Suction tries to lift the flat floor of a plastic tank on a cleaning machine. The floor needs a stiffener under it along each of two lines.

- Floor: polyethylene, 7 mm thick, 640 mm long and 610 mm wide, with an upright wall at its rear end and one that leans outward by 29° at its front end.
- Pressure difference: 0.14 bar, upward.
- The lines run lengthwise, 110 mm to each side of the centre. Each has eight M6 inserts, 80 mm apart, flush with the underside.
- The inserts stray by about 1% of their distance from the line's middle.
- A motor with ears 164 mm wide hangs between the lines. An electrical shield lies 32 mm below the floor, and the handle of the battery switch, under the rear end of the left line, 28 mm below it.
- Damp air, and condensation.
- 600 a year.

Each line carries a strip of floor about 207 mm wide. That is 2.9 N per mm of length, or 230 N on each insert.

A flat bar in 28 mm of height would be heavy or limp, so I bend a channel from 4 mm mild steel, 50 mm wide and 25 mm deep, with its web against the floor and its legs down. At 604 mm long it reaches nearly from end wall to end wall, so the walls take its ends. Held only there, it sees about 110 MPa and bows by just over 1 mm.

The legs leave 170 mm between the two channels, enough for the motor's ears, and end 7 mm above the shield and 3 mm above the switch's handle.

The outermost inserts can be nearly 3 mm out of place. The holes are therefore slots, 14 mm long and 7.6 mm wide, running along the beam. Laser, brake and powder coat make it without tooling.

The model, in CadQuery:

```python
"""Tank beam, drawn upside down: the web's face at z = 0 lies against the floor, the legs point to +z, and the length runs along y."""

import cadquery as cq

CLEAR = {3: 3.4, 4: 4.5, 5: 5.5, 6: 6.6, 8: 9, 12: 12.5}
BEAM = (50, 604, 25)
BEAM_T = 4
BEAM_PITCH = 80
BEAM_SLOT = 14

BEAM_HOLES = [(0, (k - 3.5) * BEAM_PITCH) for k in range(8)]

width, length, depth = BEAM
channel = (
    cq.Workplane("XY")
    .box(width, length, depth, centered=(True, True, False))
    .edges("|Y and <Z")
    .fillet(2 * BEAM_T)
)
inside = (
    cq.Workplane("XY", origin=(0, 0, BEAM_T))
    .box(width - 2 * BEAM_T, length, depth - BEAM_T, centered=(True, True, False))
    .edges("|Y and <Z")
    .fillet(BEAM_T)
)
slots = (
    cq.Workplane("XY")
    .pushPoints(BEAM_HOLES)
    .slot2D(BEAM_SLOT, CLEAR[6] + 1, 90)
    .extrude(BEAM_T)
)

result = channel.cut(inside).cut(slots)
```
